One conductor along the floor of a 4.4 m substation joins every room's earth to the site's earth connections at both ends.

- Carry an earth fault of 20 kA for 0.3 s.
- It lies on the steel floor. Positions run from the middle of the building, positive toward the 400 V room, all on one line.
- M12 joints: links to the site's earth at ±2025 mm; the 10 kV board's link at -1335 and -1295; the transformer tank's lead at 350; the 400 V board's link at 620 and 660.
- Two partitions and a gate frame pass over it. The lowest notch is 6 mm high, and 58 mm of width is free, from 28 mm on one side of the line to 30 mm on the other.
- 4260 mm is free between the end posts.
- Indoors, with damp air from the cable pit.
- Yearly need: 200.

The notch in the partitions allows only a flat conductor, so I take copper bar of 50 x 4 mm. It leaves 2 mm above it, and the partitions can be lowered over it once it is bolted down.

The weakest section is at a bolt hole: (50 - 13.5) x 4 = 146 mm². At 20 kA that is 137 A/mm², and in 0.3 s the copper there warms by about 30 K. ETP copper serves because conductivity is all that is asked.

The bar is one length of 4100 mm, so a fault current meets no joint between the rooms. It ends 25 mm beyond the outermost holes. The seven holes are 13.5 mm for M12, all on the centreline, and the two board links have a pair each, 40 mm apart, which also stops them turning.

Sawing and drilling stock bar is all the work it needs. It stays bare, so no paint has to be cleared from the joints.

The model, in FreeCAD:

```python
"""Earth bar."""

import FreeCAD as App
import Part
from FreeCAD import Vector


def about(size, middle=0):
    return middle - size / 2, middle + size / 2


LENGTH = 4400
BASE_FLANGE = 65
INNER_X = LENGTH / 2 - BASE_FLANGE
BOSS_HIGH = 22
EARTH_BAR = (50, 4)
BOSS_LINK_BOLTS, TANK_LEAD_BOLT, PE_LINK_BOLTS = about(4050), (350,), (620, 660)
MV_X = -1590
MV_DEEP = 750
MV_EARTH_Y = MV_DEEP / 2 - BOSS_HIGH - EARTH_BAR[1]
MV_LINK_BOLTS = about(40, MV_X + MV_EARTH_Y - EARTH_BAR[1] - 70)
EARTH_BOLTS = BOSS_LINK_BOLTS + MV_LINK_BOLTS + TANK_LEAD_BOLT + PE_LINK_BOLTS

length = 2 * INNER_X - 170
width, thick = EARTH_BAR
bar = Part.makeBox(length, width, thick, Vector(-length / 2, -width / 2, 0))
holes = [Part.makeCylinder(13.5 / 2, thick, Vector(x, 0, 0)) for x in EARTH_BOLTS]

result = bar.cut(holes)
Part.show(result)
```
